- Behind a robot's elbow lies a round chamber where cables turn into the forearm. It needs a lid against dust and splashes.
- Datum: the chamber's axis on the flat rear face of the casting.
- That face is a ring, 164 mm inside and 188 mm outside, with four M4 threads, 8 mm deep, on a 175 mm circle at 45°.
- The lid may reach at most 4 mm into the chamber, because leads pass there.
- It must come off with a hex key for work on the leads.
- No load but knocks; it rides on the moving arm, indoors at 10 to 40 °C.
- Yearly need: 60.

A lid with a rounded rim and sunk screws is a moulder's shape, but 60 a year don't carry a mould. It is printed from PA12 powder and painted.

The outside is 187 mm, half a millimetre inside the casting's edge all round, so no lip sticks out. The rim is solid over the whole seat, 11.5 mm wide, and is drawn flat. The rest is a shell of 3 to 4 mm that stands 14 mm proud, with a 7 mm radius round its edge.

The M4 heads sit in 8 mm pockets with 6 mm of material under them, so 12 mm screws reach 6 mm into the casting.

In the middle is a well, 50 mm across and 14 mm deep. Its floor is closed, 3 mm thick, so nothing gets in there. The floor reaches 3 mm inward, within the room that the leads leave.

Left dry, the seam under the rim is not splash-tight. A printed face of this width can be out of flat by up to 0.5 mm, and the screws stand 124 mm apart, too far to close such a gap between them. So the seat takes an unbroken 2 mm bead of non-hardening sealing compound, laid on the 3 mm strip between the chamber's edge and the screw holes. The bead is four times as high as the widest gap, so it meets both faces all round, and water that creeps in past a screw stays outside it. It never sets, so the lid still comes off by hand once the screws are out; the old bead is then wiped away and a new one laid.

The part in OpenSCAD (millimetres):

```openscad
// Rear cover.

$fn = 128;

PASSAGE = 50;  // width of the well
J4_BARREL = 188;
J4_CHAMBER = 164;
REAR_COVER_D = 14;
REAR_COVER_PCD = 175;  // a 2 mm bead of sealing compound lies inside its holes
REAR_WELL_DEPTH = 14;
COVER_WALL = 3;
CLEAR_M4 = 4.5;
HEAD_M4 = 7;
ARC_STEPS = 8;  // facets in each rounded corner of a profile
eps = 0.01;

function unit(v) = v / norm(v);

// The points of a corner with a radius, between its neighbours.
function rounded(before, corner, after, radius) =
    let (
        back = unit(before - corner),
        on = unit(after - corner),
        half = acos(back * on) / 2,
        centre = corner + unit(back + on) * radius / sin(half),
        first = corner + back * radius / tan(half) - centre,
        start = atan2(first[1], first[0]),
        sweep = sign(cross(on, back)) * (180 - 2 * half)
    )
    [for (k = [0 : ARC_STEPS])
        let (angle = start + sweep * k / ARC_STEPS)
        centre + radius * [cos(angle), sin(angle)]];

// Points through corners [x, y] or [x, y, radius].
function outline(corners) =
    let (
        n = len(corners),
        spots = [for (c = corners) [c[0], c[1]]]
    )
    [for (k = [0 : n - 1])
        each len(corners[k]) > 2
            ? rounded(spots[(k + n - 1) % n], spots[k], spots[(k + 1) % n], corners[k][2])
            : [spots[k]]];

// A bolt circle.
module ring(pcd, count, start = 0) {
    for (k = [0 : count - 1])
        rotate([0, 0, start + 360 * k / count])
            translate([pcd / 2, 0, 0])
                children();
}

// A cylinder between two heights.
module boss(diameter, start, end) {
    translate([0, 0, min(start, end)])
        cylinder(d = diameter, h = abs(end - start));
}

// Revolves a profile of [diameter, height] or [diameter, height, radius].
module turned(profile) {
    rotate_extrude()
        polygon(outline([for (p = profile)
            len(p) > 2 ? [p[0] / 2, p[1], p[2]] : [p[0] / 2, p[1]]]));
}

// The well in its middle has a floor, which keeps dirt and water from the cable chamber.
// The seat is z = 0; the outside looks toward -z.
module rear_cover() {
    rim = J4_BARREL - 1;
    top = -REAR_COVER_D;
    floor_z = REAR_WELL_DEPTH - REAR_COVER_D;
    well = PASSAGE + 2 * COVER_WALL;

    difference() {
        turned([
            [J4_CHAMBER, 0],
            [rim, 0],
            [rim, top + 3, 7],
            [PASSAGE + 30, top],
            [PASSAGE, top, 1.5],
            [PASSAGE, floor_z, 1.5],
            [0, floor_z],
            [0, floor_z + COVER_WALL],
            [well, floor_z + COVER_WALL, 4.5],
            [well, top + COVER_WALL, 3],
            [J4_CHAMBER, top + 6]
        ]);
        ring(REAR_COVER_PCD, 4, 45) {
            boss(HEAD_M4 + 1, -6, top);
            boss(CLEAR_M4, eps, top - eps);
        }
    }
}

rear_cover();
```
